Between a pump's valve housing and its air cylinder sits a part that closes the spool's seal groove, seats the centring spring and stops the piston. The datum is the housing's face. The housing has a 45.5 mm recess, 1.5 deep, and the cylinder one of 45.5, 5 deep; both must line up through this part, yet the cylinder must seat on the housing first. Beyond that the cylinder's bore is 44. The 24.98 spool passes through; its seal lies in a 29.4 counterbore under the recess. The spring's washer, 30.3 inside and 43.7 outside, rests at 18 with up to 291 N. The piston's 30 mm skirt ends at 14.2 and must stop after 12.7 of travel, pushed by up to 1,060 N; a 33.6 ring on it travels too. Air reaches 8 bar. 3,000 a year.

One turned piece can do all four jobs. The loads are light, so it is 6061-T6 bar.

A 45.44 collar fits both recesses with 0.06 of play and so centres the cylinder on the spool. It is 6.3 long in 6.5 of room. The 0.2 left over lets the cylinder's flange seat on the housing. At rest, and when the piston comes toward the housing, the spring keeps the cup down in its recess. When the piston moves away, its ring lifts the washer off the cup, which can then shift by the 0.2; that does no harm, as the collar stays caught in both recesses.

The floor is 3 thick, so its inner face stands 1.5 above the datum. The skirt, starting at 14.2, meets it after exactly 12.7. The hole is 25.4, which clears the spool but covers most of the 29.4 counterbore, so the seal can't come out.

The wall rises to 18 for the spring's washer. It is 43.8 outside, to enter the 44 bore, and 38 inside, which leaves 2.2 round the ring on the skirt.

The model, in CadQuery:

```python
"""Spacer cup. Z = 0 is its underside, 1.5 below the housing's face; Z points into the cylinder."""

import cadquery as cq

EDGE = 0.5
CUP_SEAT = 45.5
CUP_PILOT = 1.5
AIR_CLAMP = 5
CUP_D = 43.8
CUP_L = 19.5
CUP_FLOOR = 3
CUP_BORE = 38
CUP_HOLE = 25.4
CUP_PLAY = 0.2  # end play, so that the cylinder's flange seats on the housing and never on the cup; the cup can shift by this much while the piston's ring holds the spring's washer off it
CUP_COLLAR_D, CUP_COLLAR_L = CUP_SEAT - 0.06, CUP_PILOT + AIR_CLAMP - CUP_PLAY  # caught between housing and cylinder, the collar centres one on the other


result = (
    cq.Workplane("XY")
    .circle(CUP_D / 2)
    .extrude(CUP_L)
    .faces(">Z")
    .edges()
    .chamfer(EDGE)
    .union(cq.Workplane("XY").circle(CUP_COLLAR_D / 2).extrude(CUP_COLLAR_L))
    .cut(cq.Workplane("XY", origin=(0, 0, CUP_FLOOR)).circle(CUP_BORE / 2).extrude(CUP_L - CUP_FLOOR))
    .cut(cq.Workplane("XY").circle(CUP_HOLE / 2).extrude(CUP_L))
)
```
